A short tubular piece anchors each front folding arm in a drone's body and passes 7.3 N·m of bending at full thrust. Measured inward from its outer end, two split clamps with 22 mm bores and 9 mm width grip it at 4.5 and 27.5 mm; a 2.5 mm dowel rises vertically from below at 27.5 mm, reaching 2.5 mm inside the clamp's bore. A hinge spigot, 19.6 mm in diameter and 25 mm long, enters the outer end to be bonded and held by two opposed 4 mm rivets with 8.4 mm heads, square to the fold axis. That axis must lean 12° from upright, to one side in the left arm and to the other in the right. A rubber bush for a 20 mm bore, 6 mm long, closes the inner end round the wires. Both arms should take the same piece, 200 a year.

I saw this from 22 × 1 mm tube in 6061 and anodise it. With a section modulus of 331 mm³, 7.3 N·m gives 22 MPa, so the thin wall is ample. Its 20 mm bore leaves a 0.4 mm epoxy gap on the spigot's diameter.

The length is 36 mm: the inner clamp ends at 32 mm, and the bush occupies the last 6 mm, clear of the dowel.

The 4.1 mm rivet hole crosses at 16 mm, midway between the clamps, so the 8.4 mm heads clear both by 2.8 mm.

Two 2.55 mm index holes cross at 27.5 mm, one 12° to each side of the fold axis. In a left arm one of them stands upright on the dowel, in a right arm the other. This sets the hinge's lean without a gauge and lets one part serve both sides. The holes lie under the inner clamp and beyond the spigot's end.

The part in FreeCAD (millimetres):

```python
"""Stub. Its outer end is at x = 0 and inward is -x; z is the fold axis, which leans 12° from upright in the body."""

import FreeCAD as App
import Part
from FreeCAD import Vector

RIVET_HOLE = 4.1
INDEX_HOLE = 2.55
LEAN = {-1: -12, 1: 18}  # the front arms fold downward, the rear ones upward
TUBE_D, TUBE_WALL = 22, 1
CLAMP_U = (-4.5, -27.5)
STUB_L = 36
ROOT_RIVET_U = -16


def index_frames(u, end):
    """Along the two index holes through a tube; the one stands upright in a left arm, the other in a right."""
    return [App.Placement(Vector(u, 0, 0), App.Rotation(Vector(1, 0, 0), s * LEAN[end])) for s in (1, -1)]


end = -1
start = -STUB_L
length = STUB_L
rivet_u = ROOT_RIVET_U
index_u = CLAMP_U[1]

tube = Part.makeCylinder(TUBE_D / 2, length, Vector(start, 0, 0), Vector(1, 0, 0))
tube = tube.cut(Part.makeCylinder(TUBE_D / 2 - TUBE_WALL, length, Vector(start, 0, 0), Vector(1, 0, 0)))
tube = tube.cut(Part.makeCylinder(RIVET_HOLE / 2, 2 * TUBE_D, Vector(rivet_u, -TUBE_D, 0), Vector(0, 1, 0)))
for frame in index_frames(index_u, end):
    hole = Part.makeCylinder(INDEX_HOLE / 2, 2 * TUBE_D, Vector(0, 0, -TUBE_D))
    tube = tube.cut(hole.transformed(frame.toMatrix()))  # under the clamp

result = tube
Part.show(result)
```
